The microscope's focus slide hangs from its lead screw, and this part links them. Datum: the screw's axis (x 0, y 0) and the slide's top face (z 0), with x toward the fixed base.

- Slide: 12 mm thick, centred at x −12, 90 wide.
- Lead screw: 8 mm, turns freely through the part.
- Lift plate above: hangs the part on two 6 mm shoulder screws with M5 ends, at x 0, y ±19.
- Landing sensor: lies flat on top, 12 x 27 mm, centred at x −25, y 0; its M3 hole is at y 4.
- Lower stop: a knurled M6 screw, set by hand, comes down on a fixed pin that lies along x at y −56, from x −13 toward the base.
- Guide rails stand behind, from x 7.

The head weighs 62 N, and either the shoulder screws or the stop may carry all of it. Ten a year, indoors.

Everything here points up or down, so one flat block does it: 39 x 92 x 12 mm, milled from 6061 and drilled right through from one side.

Its back edge is at x 6, which leaves 1 mm to the rails. Its front reaches x −33 to carry the sensor. It runs to y −66 on one side only, to bring the stop screw over its pin at x −4.

Two 4.5 mm holes at y ±12.5 take the screws into the slide's top. The lift acts 12 mm behind them and pries the block over the slide's front edge: 62 x 18 / 6 = 186 N, or 93 N for each M4 screw. The stop, 56 mm to one side, puts about 125 N on the nearer one. Both are little.

The lead screw gets a 9 mm hole, so it never touches. The M5 threads for the shoulder screws and the M6 thread for the stop use the full 12 mm, which gives the stop twelve turns to wear on.

The part in CadQuery (millimetres):

```python
"""Focus nut block, drawn where it stands in the focus unit: the lead screw's axis is at x 101, y 0, and the slide's top face at z 225."""

import cadquery as cq

CLEARANCE = {3: 3.4, 4: 4.5, 5: 5.5, 6: 6.6, 8: 9, 10: 11}
HEAD_FACE = 140
GUIDE_H = 28
SENSOR_SCREW = 12
HANG_SCREWS = 38
STOP_SCREW_AT = (97, -56)
BASE_T = 15
SLIDE_T = 12
SLIDE_TOP = 225
HEAD_GAP = 2
BASE_BACK = HEAD_FACE - HEAD_GAP
BASE_X = BASE_BACK - BASE_T
SLIDE_X = BASE_X - GUIDE_H - SLIDE_T / 2
Z_SCREW_X = BASE_X - 22
Z_BLOCK_T = 12
Z_BLOCK_SCREWS = 25
Z_BLOCK_X, Z_BLOCK_Y = (68, Z_SCREW_X + 6), (-66, 26)
LANDING_SENSOR_AT = (76, -8)


def span(size, middle=0):
    return middle - size / 2, middle + size / 2


result = (
    cq.Workplane("XY", origin=(Z_BLOCK_X[0], Z_BLOCK_Y[0], SLIDE_TOP))
    .box(Z_BLOCK_X[1] - Z_BLOCK_X[0], Z_BLOCK_Y[1] - Z_BLOCK_Y[0], Z_BLOCK_T, centered=False)
    .faces(">Z")
    .workplane(origin=(0, 0, 0))
    .pushPoints([(Z_SCREW_X, 0)])
    .hole(CLEARANCE[8])
    .pushPoints([(SLIDE_X, y) for y in span(Z_BLOCK_SCREWS)])
    .hole(CLEARANCE[4])
    .pushPoints([(Z_SCREW_X, y) for y in span(HANG_SCREWS)])
    .hole(5)
    .pushPoints([(LANDING_SENSOR_AT[0], LANDING_SENSOR_AT[1] + SENSOR_SCREW)])
    .hole(3)
    .pushPoints([STOP_SCREW_AT])
    .hole(6)
)
```
